- Yearly need: 500,000, one per card connector. It clamps the upper 19 contacts and closes the connector's back.
- Axes in mm: x from the mid-plane, y rearward from the front face of the housing's block, where its nose begins, z up from the housing's underside.
- Contacts: pitch 0.6, strip 0.25 thick, level at z 4.45, free ahead of y 1.8, legs dropping at y 5.75. Pairs 2-3, 5-6, 14-15 and 17-18 need 100 ohm.
- Lower carrier: top at z 3.5, ending at y 5.1, with two 1.0 holes, 1.0 deep, at x ±3.6, y 4.1. Its cheeks, x 5.8 to 6.7, top out at z 1.5.
- Housing: rails at z 2.05. Walls 11.9 apart and ribs at z 5.5, both at y 6.7 and closing 0.5° forward. Ribs at x 0, ±3.6 end in heads 1.2 x 0.8, centred at z 5.5, y 6.2 to 6.7, heat-staked once the carriers are in. Side walls stop at y 6.1 below z 3.7.
- Takes 40 N rearward and 30 N forward with the lower carrier, and 7 N up at y -3.3.
- Must survive 260 °C reflow.

Two jobs shape this piece: a deck that clamps the beams, and a wall that carries their legs down. Both are one PPS-GF40 moulding, shot round the contact row. The deck starts at z = 3.5. The wall begins at y = 5.25, clear of the lower carrier, and stands on the rails.

The top is at z = 5.53, so the ribs press it down by 0.03 mm; the sides and top share the room's 0.5° taper and enter freely. Three pockets, 0.1 mm larger than the heads, take the rearward load inside the outline.

Air windows 0.4 mm wide lie between the contacts of each fast pair, since resin there would lower the impedance. A 0.4 mm bridge across each window in the deck, and another round the legs, hold the pair apart.

The posts are hexagonal, 1.03 mm across corners, so that the corners crush before the thin walls round the holes split. Small ears fill the gaps behind the housing's side walls.

The model, in CadQuery:

```python
"""Upper carrier."""

from math import radians, tan
import cadquery as cq

PITCH = 0.6
COUNT = 19
SLOT_Z = 3.7
DRAFT, EDGE_R, PLAY = 0.5, 0.15, 0.1
BLOCK_W = 13.5
BLOCK_D = 6.7
BLOCK_H = 7.0
RELIEF_W = 11.6
LEAD_IN = 0.15
WALL_END = 6.1
COMB_END = -0.8
ROOM_W = 11.9
RIB_PITCH = 3.6
FLOOR_Z = 2.05
HEAD_W, HEAD_H, HEAD_L = 1.2, 0.8, 0.5  # the staked end of a rib
STRIP_T, BEND_R, BEAM_W = 0.25, 0.75, 0.4
TIP_W = 0.2  # a contact's width at the comb, the housing's row of slots for the contacts' tips
UPPER_LEG_Y, UPPER_TOE_Y = 5.75, 7.5
ROW_GAP = 1.5
WAIST_W, TAPER_L = 0.2, 0.5  # inside the carrier
CHEEK_W, CHEEK_H, EAR_Z, NOTCH = 13.4, 1.5, 3.4, 0.15  # the width is over both cheeks
ROOT_Y = 1.8
SPLIT_Z = 3.5
BACK_Z = 5.5
FIT, SIDE_FIT, POST_FIT = 0.03, 0.01, 0.03  # the interference of the stack in the room's height and width, and of the posts in their holes
LEG_COVER = 0.5
HOLE_D, POST_L, POST_X, POST_Y = 1.0, 0.9, 3.6, 4.1
PAIRS = (1, 4, 13, 16)  # the first contact of each high-speed pair, counted from 0
WINDOW_LAP = 0.25  # a window runs on past the legs' middle
BRIDGE_Y, BRIDGE_L = 3.9, 0.4  # resin bridges each window round the legs, and in the upper deck, and holds the pair apart
ROW = [(k - (COUNT - 1) / 2) * PITCH for k in range(COUNT)]
WIDTHS = [(TIP_W, COMB_END), (BEAM_W, ROOT_Y), (WAIST_W, ROOT_Y + TAPER_L)]
RIB_TIPS = [(x, BACK_Z) for x in (-RIB_PITCH, 0, RIB_PITCH)]
POSTS = [(x, POST_Y) for x in (-POST_X, POST_X)]


def slab(width, y0, y1, z0, z1):
    """A box that is centred across the connector."""
    return cq.Workplane("XY").box(width, y1 - y0, z1 - z0, centered=(True, False, False)).translate((0, y0, z0))


def edge_at(y, z):
    """The edge that runs across the connector at y, z."""
    return cq.selectors.NearestToPointSelector((0, y, z))


def copies(body, places):
    """The body at each x of places."""
    shape = body.val()
    return cq.Workplane("XY").pushPoints([(x, 0) for x in places]).eachpoint(lambda loc: shape.moved(loc))


def plan(half):
    """A symmetric outline in plan, from the corners (x, y) of its right half."""
    return cq.Workplane("XY").polyline(half + [(-x, y) for x, y in reversed(half)]).close()


def make_contact():
    """An upper contact from the comb back to its leg."""
    run_z = SLOT_Z + ROW_GAP / 2
    top, bottom = run_z + STRIP_T / 2, run_z - STRIP_T / 2
    back, front = UPPER_LEG_Y + STRIP_T / 2, UPPER_LEG_Y - STRIP_T / 2
    outer_r = BEND_R + STRIP_T
    strip = (
        cq.Workplane("YZ")
        .moveTo(COMB_END, top)
        .lineTo(back - outer_r, top)
        .tangentArcPoint((outer_r, -outer_r))
        .lineTo(back, 0)
        .lineTo(front, 0)
        .lineTo(front, bottom - BEND_R)
        .tangentArcPoint((-BEND_R, BEND_R))
        .lineTo(COMB_END, bottom)
        .close()
        .extrude(BEAM_W, both=True)
    )
    # Narrow where resin lies beside it, in the comb and the carrier, and wide in air, for a pair's impedance; the beam's taper evens its stress
    edge = [*WIDTHS, (WAIST_W, UPPER_TOE_Y)]
    return strip.intersect(plan([(w / 2, y) for w, y in edge]).extrude(BLOCK_H))


def windows(y0, y1):
    """Air between the two contacts of each high-speed pair, which keeps it near 100 ohm inside a carrier."""
    window = slab(PITCH - WAIST_W, y0, y1, FLOOR_Z + BRIDGE_L, BLOCK_H)
    return copies(window, [ROW[k] + PITCH / 2 for k in PAIRS])


def stack():
    """The outline of both carriers' decks together. It has the room's draft, so that it enters freely on the rails and seats tight."""
    slope = tan(radians(DRAFT))
    side, top = (ROOM_W + SIDE_FIT) / 2, BACK_Z + FIT
    # Lead-ins; those at the sides are long, so that the walls do not squeeze the open windows
    outline = plan([
        (side - (BLOCK_D - ROOT_Y) * slope - PLAY, ROOT_Y),
        (side - (BLOCK_D - BRIDGE_Y) * slope, BRIDGE_Y),
        (side, BLOCK_D),
    ]).extrude(BLOCK_H)
    profile = (
        cq.Workplane("YZ")
        .polyline([
            (ROOT_Y, FLOOR_Z),
            (BLOCK_D, FLOOR_Z),
            (BLOCK_D, top),
            (ROOT_Y, top - (BLOCK_D - ROOT_Y) * slope),
        ])
        .close()
        .extrude(BLOCK_W / 2, both=True)
    )
    return profile.intersect(outline).faces("<Y").edges("|X").chamfer(LEAD_IN)


# Deck with pockets for the heads, and the rear wall round the legs, which stands on the rails
carrier = (
    stack()
    .cut(slab(BLOCK_W, ROOT_Y, UPPER_LEG_Y - LEG_COVER, FLOOR_Z, SPLIT_Z))
    .edges(edge_at(UPPER_LEG_Y - LEG_COVER, SPLIT_Z))
    .fillet(EDGE_R)
    .edges(edge_at(UPPER_LEG_Y - LEG_COVER, FLOOR_Z))
    .chamfer(LEAD_IN)
)
heads = (
    cq.Workplane("XZ", origin=(0, BLOCK_D, 0))
    .pushPoints(RIB_TIPS)
    .rect(HEAD_W + PLAY, HEAD_H + PLAY)
    .extrude(HEAD_L)
)
carrier = (
    carrier.cut(heads)
    .cut(windows(ROOT_Y, BRIDGE_Y))
    .cut(windows(BRIDGE_Y + BRIDGE_L, UPPER_LEG_Y + WINDOW_LAP))
)

# Ears that lie behind the housing's side walls and rest on the cheeks
ear = (
    cq.Workplane("YZ", origin=(RELIEF_W / 2, 0, 0))
    .polyline([
        (WALL_END + PLAY, CHEEK_H),
        (BLOCK_D - NOTCH, CHEEK_H),
        (BLOCK_D, CHEEK_H + NOTCH),
        (BLOCK_D, EAR_Z),
        (WALL_END + PLAY, EAR_Z),
    ])
    .close()
    .extrude((CHEEK_W - RELIEF_W) / 2)
)
carrier = carrier.union(ear).union(ear.mirror("YZ"))

# Hexagonal posts, whose corners crush in the lower carrier's holes before the thin walls there can split
posts = (
    cq.Workplane("XY", origin=(0, 0, SPLIT_Z))
    .pushPoints(POSTS)
    .polygon(6, HOLE_D + POST_FIT)
    .extrude(-POST_L)
    .faces("<Z")
    .edges()
    .chamfer(LEAD_IN)
)
carrier = carrier.union(posts).cut(copies(make_contact(), ROW))

result = carrier
```
